- Leads a robot's cables up through its hollow waist reducer and keeps the reducer's grease away from them. It stands still while the robot turns round it.
- Datum: the seat on the fixed base, z upward. The seat has a recess 102 mm across and 4 mm deep, and four M6 threads on a 118 mm circle.
- Fixed reducer bore round its foot: 138 mm. Grease must not pass between the two.
- From z = 92 to 177 a gear with a 104 mm bore turns round it.
- At z = 179 to 191 a lip seal for a 100 mm shaft runs on it, at up to 120°/s.
- A plastic liner, 90 mm outside, is pressed in from the top.
- No load beyond the seal's drag and the liner's fit. 300 a year.

The seal sets the outside at 100 mm and the liner sets the bore at 90 mm, which leaves a 5 mm wall and a 2 mm gap to the turning gear. The tube rises 200 mm above its seat, so the seal runs on full diameter below a 5 mm lead-in cone.

C45 steel gives the lip a harder track than aluminium would. At 120°/s the surface moves at only 0.1 m/s, so a finely turned track is left unground. Turning makes seal track, pilot and bore true to each other.

At the foot, a 3 mm pilot enters the base's recess and centres the tube. A flange 10 mm thick nearly fills the reducer's 138 mm bore. A groove in its rim, 4 mm wide and 2.25 mm deep, holds a 3 mm O-ring, which shuts the gap to the reducer. Four 6.6 mm holes take the screws. They open into the grease and lead under the flange, so each screw gets a bonded seal under its head. Blackening protects it enough inside the grease.

CAD program (build123d, mm):

```python
"""Cable tube."""

from collections import namedtuple
from math import acos, atan2, cos, degrees, dist, radians, sin
from build123d import *

LEAD = 1  # lead-in chamfers
PLAY = 0.04  # comes off spigots and journals
SQUEEZE = 0.2  # of the thickness of O-rings and gasket
PITCH = {3: 0.5, 4: 0.7, 5: 0.8, 6: 1, 8: 1.25, 10: 1.5, 12: 1.75, 16: 2, 20: 2.5}
CLEAR = {3: 3.4, 4: 4.5, 5: 5.5, 6: 6.6, 8: 9, 10: 11, 12: 13.5, 16: 17.5, 20: 22}
Reducer = namedtuple("Reducer", "od spigot carrier bore flange top pcd screw count")
WAIST_RV = Reducer(440, 385, 340, 138, (65, 93), 108, 415, 12, 16)
PILOT = 3  # height of the pilot that centres the tube in the base


def polar(r, angle, x=0, y=0):
    return x + r * cos(radians(angle)), y + r * sin(radians(angle))


def ring(pcd, count, first=0, x=0, y=0):
    return [polar(pcd / 2, first + 360 * k / count, x, y) for k in range(count)]


def belt(circles, inset=0.0):
    """The arcs (x, y, r, first angle, sweep) of a belt that runs anticlockwise round the circles."""
    ways = [degrees(atan2(b[1] - a[1], b[0] - a[0]) - acos(round((a[2] - b[2]) / dist(a[:2], b[:2]), 12))) for a, b in zip(circles, [*circles[1:], circles[0]])]
    return [(x, y, r - inset, come, (go - come) % 360 if r > inset else -((come - go) % 360)) for (x, y, r), come, go in zip(circles, [ways[-1], *ways], ways)]


def outline(circles, inset=0.0, plane=Plane.XY):
    """The face within such a belt."""
    if len(circles) == 1:
        return plane * Face(Wire.make_circle(circles[0][2] - inset, Plane((*circles[0][:2], 0))))
    arcs, edges = belt(circles, inset), []
    for (x, y, r, come, sweep), (u, v, s, go, _) in zip(arcs, [*arcs[1:], arcs[0]]):
        edges.append(Edge.make_three_point_arc(*[polar(r, come + sweep * k / 2, x, y) for k in range(3)]))
        if dist(polar(r, go, x, y), polar(s, go, u, v)) > 0.001:
            edges.append(Edge.make_line(polar(r, go, x, y), polar(s, go, u, v)))
    return plane * Face(Wire(edges))


Cut = namedtuple("Cut", "kind side level spots d depth cored turn", defaults=(0, 0))


def way(side):
    return Vector(*[(axis == side[1]) * (1 if side[0] == "+" else -1) for axis in "XYZ"])


def on(side, level, spots):
    """Places on a face, with z pointing out of it."""
    k = "XYZ".index(side[1])
    return [Plane((*spot[:k], level, *spot[k:]), x_dir=(0, 1, 0) if k == 0 else (1, 0, 0), z_dir=way(side)).location for spot in spots]


def mouths(cut):
    return [Rot(0, 0, cut.turn) * place for place in on(cut.side, cut.level, cut.spots)]


def tap_drill(cut):
    """Diameter and depth of a tapped hole's core."""
    return round(cut.d - PITCH[cut.d] + 0.01, 1), cut.depth + 3 * PITCH[cut.d]


def machine(cuts):
    """Cuts the features into the part that is being built."""
    tools = []
    for cut in cuts:
        r, deep = cut.d / 2, cut.depth
        if cut.kind == "slot":
            ends = [place.position for place in mouths(cut)]
            tools.append(Solid.extrude(outline([(end.X, end.Y, r) for end in ends], plane=Plane.XY.offset(cut.level)), -deep * way(cut.side)))
            continue
        if cut.kind == "face":
            flank = [(r, deep), (r, 0)]
        elif cut.kind in ("seat", "mouth"):
            flank = [(r + LEAD, 0), (r, -LEAD), (r, -deep)]
        elif cut.kind.endswith("tap"):
            core, drilled = tap_drill(cut)
            flank = [(r, 0), (r, -deep), (core / 2, -deep), (core / 2, -drilled)]
        else:
            flank = [(r, 0), (r, -deep)]
        inner = cut.cored if cut.kind == "groove" else 0
        tool = turned([(inner, flank[0][1]), *[(2 * x, z) for x, z in flank], (inner, flank[-1][1])])
        tools += [place * tool for place in mouths(cut)]
    add(tools, mode=Mode.SUBTRACT)


def turned(profile):
    """A body of revolution about Z from its (diameter, z) corners."""
    with BuildPart() as body:
        with BuildSketch(Plane.XZ):
            with BuildLine():
                Polyline([(d / 2, z) for d, z in profile], close=True)
            make_face()
        revolve(axis=Axis.Z)
    return body.part


CORD = 3
CORD_GROOVE = ((1 - SQUEEZE) * CORD, 4)  # depth and width for the O-rings
TUBE_D, TUBE_L, TUBE_FLANGE, TUBE_SCREWS = 100, 200, 10, ring(118, 4, 45)  # the waist's cable tube
Round = namedtuple("Round", "outside inside thread groove", defaults=((), None, None))


def steps(z, *lands, lead=0.5):
    """Corners for lands (diameter, end) that start at z, with both ends chamfered: inward for a shaft, or outward, by a negative lead, for a bore."""
    points = []
    for d, end in lands:
        points, z = [*points, (d, z), (d, end)], end
    (d0, z0), (d1, z1) = points[0], points[-1]
    return [(d0 - 2 * lead, z0), (d0, z0 + abs(lead)), *points[1:-1], (d1, z1 - abs(lead)), (d1 - 2 * lead, z1)]


def seal_track(profile, d, *ends):
    """Gives the land of diameter d a cone at these ends, which leads it into its lip seal (DIN 3760)."""
    drop, out = 4 if d <= 50 else 5, list(profile)
    for z in ends:
        k = min((k for k, corner in enumerate(out) if corner[0] == d), key=lambda k: abs(out[k][1] - z))
        s = 1 if out[k - 1][0] == d else -1
        first, last = sorted((k, k + s * (out[k][1] != z)))
        out[first:last + 1] = [(d, z - s * drop), (d - drop, z)][::s]
    return out


RELIEF = 3
TUBE_BORE = TUBE_D - 10
CABLE_TUBE = Round(seal_track(steps(-PILOT, (TUBE_D + 2 - PLAY, 0), (WAIST_RV.bore - 0.3, TUBE_FLANGE), (TUBE_D, TUBE_L), lead=1), TUBE_D, TUBE_L), steps(-PILOT, (TUBE_BORE, TUBE_L), lead=-0.5),
                   groove=(WAIST_RV.bore - 2 * CORD_GROOVE[0], (TUBE_FLANGE - CORD_GROOVE[1]) / 2, CORD_GROOVE[1]))
CABLE_TUBE_CUTS = [Cut("jig", "-Z", 0, TUBE_SCREWS, CLEAR[6], TUBE_FLANGE + 1)]
shape = CABLE_TUBE
cuts = CABLE_TUBE_CUTS

with BuildPart() as part:
    inside = shape.inside or [(0, shape.outside[0][1]), (0, shape.outside[-1][1])]
    add(turned([*shape.outside, *inside[::-1]]))
    if shape.thread:
        d, pitch, z = shape.thread
        add(turned([(d - 2 * pitch, z - RELIEF), (d + 1, z - RELIEF), (d + 1, z), (d - 2 * pitch, z)]), mode=Mode.SUBTRACT)
    if shape.groove:
        d, z, width = shape.groove
        add(turned([(d, z), (2 * d, z), (2 * d, z + width), (d, z + width)]), mode=Mode.SUBTRACT)
    if cuts:
        machine(cuts)

result = part.part
```
